A plush puppy needs a sparkling ring round each black pupil, at least 3 mm wide to the eye and no more than 32 mm across. It sits on the plush, which is the datum. The pupil is 21 mm across, with a flat underside 1.1 mm above the plush and a 5 mm post through its centre into the head. Its face is part of a sphere of 27.7 mm radius, with the top 5 mm above the plush, and the ring should carry that curve on. Children from three years will pick at the edge, so the ring has to stand a 90 N pull. The yearly need is 120,000.

A loose ring could be levered out from under the pupil, so this is a dish: its 1.1 mm floor runs under the pupil, which traps it. If 90 N pulls on a quarter of the rim, the floor there is sheared at 90 / (π × 21.4 × 1.1 / 4) = 4.9 MPa, which is little for ABS. Bending is what counts: the rim's edge lies 3.5 mm outside the pupil's, and a quarter of the floor, 16.5 mm long, bears 6 × 90 × 3.5 / (16.5 × 1.1²) = 95 MPa, where ABS yields at about 40. With the gap round the pupil empty, the ring therefore yields at about 38 N and misses the 90 N. So the pupil is bedded in clear epoxy that fills this 0.2 mm gap to the top. The pull squeezes that filling, so ring and pupil bend as one section at least 2.8 mm deep, at 6 × 90 × 3.5 / (16.5 × 2.8²) = 15 MPa.

The outside is 28 mm across and the pocket 21.4 mm, so 3.3 mm of ring shows. Its top follows the pupil's sphere down to a rim 1.2 mm high, which leaves little edge for a fingernail. The pocket has 0.2 mm of play all round and the centre hole is 5.2 mm, so the pupil drops in after painting. The epoxy goes in first; the pupil is pressed down to the floor, epoxy rises all round it, and the surplus is wiped off.

ABS moulds cleanly and takes lacquer well. The sparkle is sprayed on as gold glitter lacquer, and the gate is at the rim, where the plush's pile hides its mark.

The part in CadQuery (millimetres):

```python
"""Iris."""

import math
import cadquery as cq

IRIS_D, PUPIL_D, EYE_HIGH, EYE_RIM, IRIS_FLOOR = 28, 21, 5, 1.2, 1.1
STEM_D = 5
PLAY = 0.1


def eyeball():
    """Half the section of the whole eye."""
    rise = EYE_HIGH - EYE_RIM
    radius = ((IRIS_D / 2) ** 2 + rise**2) / (2 * rise)
    mid_x = IRIS_D / 4
    mid_z = EYE_HIGH - radius + math.sqrt(radius**2 - mid_x**2)
    return (
        cq.Workplane("XZ")
        .lineTo(IRIS_D / 2, 0)
        .lineTo(IRIS_D / 2, EYE_RIM)
        .threePointArc((mid_x, mid_z), (0, EYE_HIGH))
        .close()
    )


def make_iris():
    """The glitter ring: a dish round the pupil."""
    pupil = (
        cq.Workplane("XY", origin=(0, 0, IRIS_FLOOR))
        .circle(PUPIL_D / 2 + 2 * PLAY)  # epoxy fills the play round the pupil to the top
        .extrude(EYE_HIGH)
    )
    stem = cq.Workplane("XY").circle(STEM_D / 2 + PLAY).extrude(EYE_HIGH)
    return eyeball().revolve(360, (0, 0), (0, 1)).cut(pupil).cut(stem)


result = make_iris()
```
